Inside a robot's electronics tray, one part has to keep the battery in place and carry the controller board above it. With the tray's underside and centre as datum, the battery is 68 × 37 mm and its top lies at 26 mm; four bosses for 2 mm tapping screws end at 26.3 mm, at ±24 mm along and ±24 across; the board's underside belongs at 37.5 mm, with screw holes at −37 and +43.5 mm along and ±23 across. The tray is 97.6 × 58 mm inside at the bosses' height. Children push plugs on to the board and pull them off with about 30 N, the battery warms up while charging, and only a tool may open it; 5,000 a year.

Between the bosses at 26.3 mm and the board at 37.5 there are 11.2 mm. A plate takes 2.5 of them and four posts the other 8.7. The plate is 88.5 × 56 mm, enough to reach under all four posts and still drop into the tray.

The plugs' push and pull goes through the posts into the plate. Each post therefore stands within 20 mm of one of the tray's screws, which keeps the overhang short.

Below, four ribs reach down 7 mm just beyond the battery's ends, with about 0.4 mm of play, and stop it from sliding. The plate itself stays 0.3 mm above the battery, so it doesn't press on the cells at rest. Five slots, 24 × 5 mm, let warmth out.

Posts and ribs all stand along the direction in which the mould opens, so ABS is moulded without slides. Tapping screws hold in it directly, and they keep children's fingers out.

CAD program (FreeCAD, mm):

```python
"""Battery cover. Holds the battery down and carries the controller.

z = 0 is the plate's underside, 26.3 above the tray's underside; x (along) and y (across) start at the tray's centre.
"""

import math
import FreeCAD as App
import Part
from FreeCAD import Vector

PLAY = 0.3  # between the battery's top and the plate
DRAFT = 0.6
PILOT_D = 1.55
CLEAR_D = 2.3
BOSS_D = 4.6
PILOT_L = 7.5
BATTERY = (68, 37, 19)  # two 18650 cells side by side
BATTERY_Z = 7  # above the tray's underside
BED_PITCH = 24
LID_Z, LID_T, LID_SCREW_Y = BATTERY_Z + BATTERY[2] + PLAY, 2.5, 24
LID_SCREWS = [(x, y) for x in (-BED_PITCH, BED_PITCH) for y in (-LID_SCREW_Y, LID_SCREW_Y)]  # one near each post of the controller, against the pull on its plugs
BOARD_Z = 37.5
BOARD_HOLES = [(x, y) for x in (-37, 43.5) for y in (-23, 23)]
SIDES = (-1, 1)  # the battery's two ends, along x


def lean(height, angle=DRAFT):
    return height * math.tan(math.radians(angle))


def screw_boss(height, depth, diameter=BOSS_D):
    """A boss on z = 0 with the pilot hole of a tapping screw in its top."""
    boss = Part.makeCone(diameter / 2 + lean(height), diameter / 2, height)
    pilot = Part.makeCone(PILOT_D / 2 - lean(depth) / 2, PILOT_D / 2 + lean(depth) / 2, depth, Vector(0, 0, height - depth))
    lead_in = Part.makeCone(PILOT_D / 2 - 0.1, PILOT_D / 2 + 0.3, 0.4, Vector(0, 0, height - 0.4))
    return boss.cut(pilot).cut(lead_in)


def rectangle(length, width, z):
    x, y = length / 2, width / 2
    return Part.makePolygon([Vector(-x, -y, z), Vector(x, -y, z), Vector(x, y, z), Vector(-x, y, z), Vector(-x, -y, z)])


def rib(length, thickness, height):
    """A drafted rib on z = 0; length and thickness are those of its top."""
    base = rectangle(length + 2 * lean(height), thickness + 2 * lean(height), 0)
    top = rectangle(length, thickness, height)
    return Part.makeLoft([base, top], True, True)


def slot(x, length, width, height):
    """A round-ended slot along y, centred on (x, 0)."""
    r = width / 2
    y = length / 2 - r
    wire = Part.Wire([
        Part.LineSegment(Vector(x + r, -y, 0), Vector(x + r, y, 0)).toShape(),
        Part.Arc(Vector(x + r, y, 0), Vector(x, y + r, 0), Vector(x - r, y, 0)).toShape(),
        Part.LineSegment(Vector(x - r, y, 0), Vector(x - r, -y, 0)).toShape(),
        Part.Arc(Vector(x - r, -y, 0), Vector(x, -y - r, 0), Vector(x + r, -y, 0)).toShape(),
    ])
    return Part.Face(wire).extrude(Vector(0, 0, height))


(x0, y0), (x1, y1) = BOARD_HOLES[0], BOARD_HOLES[-1]
cover = Part.makeBox(x1 - x0 + 8, y1 - y0 + 10, LID_T, Vector(x0 - 4, y0 - 5, 0))
cover = cover.makeFillet(4, [e for e in cover.Edges if e.BoundBox.ZLength > LID_T / 2])
for x, y in LID_SCREWS:
    cover = cover.cut(Part.makeCylinder(CLEAR_D / 2, LID_T, Vector(x, y, 0)))
for i in range(-2, 3):  # vents
    cover = cover.cut(slot(12 * i, 24, 5, LID_T))

boss = screw_boss(BOARD_Z - LID_Z - LID_T, PILOT_L + 1.5)
bosses = [boss.translated(Vector(x, y, LID_T)) for x, y in BOARD_HOLES]
hanging_rib = rib(1.4, 8, 7).rotated(Vector(0, 0, 0), Vector(1, 0, 0), 180)
ribs = [hanging_rib.translated(Vector(end * (BATTERY[0] / 2 + 1.1), y, 0)) for end in SIDES for y in (-12, 12)]

result = cover.multiFuse(bosses + ribs).removeSplitter()
Part.show(result)
```
